Four of these hold a centrifuge's steel guard bowl above its base, around the motor.
- Positions: (±48, ±48) mm from the rotor's axis.
- The base's floor and the bowl's underside are 151.5 mm apart.
- Below: an M5 screw comes up through the floor and reaches 9.5 mm into the part.
- Above: an M5 stud welded to the bowl points down, 10 mm long. Its root is a flange 6.5 mm across and 0.8 mm thick, and the bowl must still sit flat.
- An arm of the swaying motor plate passes 11.5 mm from the part's axis.
- Load: users may pull the locked lid up with 200 N, 95 mm ahead of the rotor's axis. A burst rotor adds a sideways blow of unknown size.
- The whole machine may weigh 7 kg.
- Quantity: 16,000 a year.

The lid's pull loads the front pair most: 200 x (95 + 48) / 96 = 298 N, or 149 N each. Around the M5 thread a 12 mm post has 93 mm² of metal, so this is only 1.6 MPa. Strength in tension doesn't set the diameter. Twelve millimetres leaves 3.5 mm of wall round the threads and a seat round the stud's flange, and stays 5.5 mm from the motor plate's arm.

Aluminium 6061-T6 suits the weight limit. A post weighs about 45 g; in steel it would weigh 130 g, and the four would add 0.34 kg.

A plain round bar with a thread in each end is a turning job, cut to 151.5 mm. Both threads are M5 in holes 14 mm deep, so neither screw nor stud reaches the bottom. The upper hole has an 8.5 mm countersink, which swallows the stud's flange and lets the bowl rest on the post's end face.

How the posts stand the blow of a burst rotor has to be tested.

CAD program (OpenSCAD, mm):

```openscad
// Post, drawn about its own axis with its lower end at Z = 0. The heights named _Z are the machine's, from the table up.

$fn = 96;

WALL = 2.5;
TOWER_Z = 235.5;
FLANGE_Z = TOWER_Z - WALL;  // underside of the housing's inner flange, which rests on a steel plate welded on top of the bowl
FOOT_H = 6;
FLOOR_Z = FOOT_H + WALL;
GUARD_T = 3;
GUARD_Z = FLANGE_Z - GUARD_T;
BOWL_H = 70;
BOWL_Z = GUARD_Z - BOWL_H;
POST_D = 12;
POST_L = BOWL_Z - FLOOR_Z;
POST_TAP = 14;
POST_SINK = 8.5;

CHAMFER = 0.5;
TAP_R = 2.5;
eps = 0.01;

module rod() {
    hull() {
        cylinder(h = POST_L, r = POST_D / 2 - CHAMFER);
        translate([0, 0, CHAMFER])
            cylinder(h = POST_L - 2 * CHAMFER, r = POST_D / 2);
    }
}

difference() {
    rod();

    // tapped hole in the lower end
    translate([0, 0, -eps])
        cylinder(h = POST_TAP + eps, r = TAP_R);

    // tapped hole in the upper end, with a 90 degree countersink
    translate([0, 0, POST_L - POST_TAP])
        cylinder(h = POST_TAP + eps, r = TAP_R);
    translate([0, 0, POST_L - POST_SINK / 2])
        cylinder(h = POST_SINK / 2 + eps, r1 = 0, r2 = POST_SINK / 2 + eps);
}
```
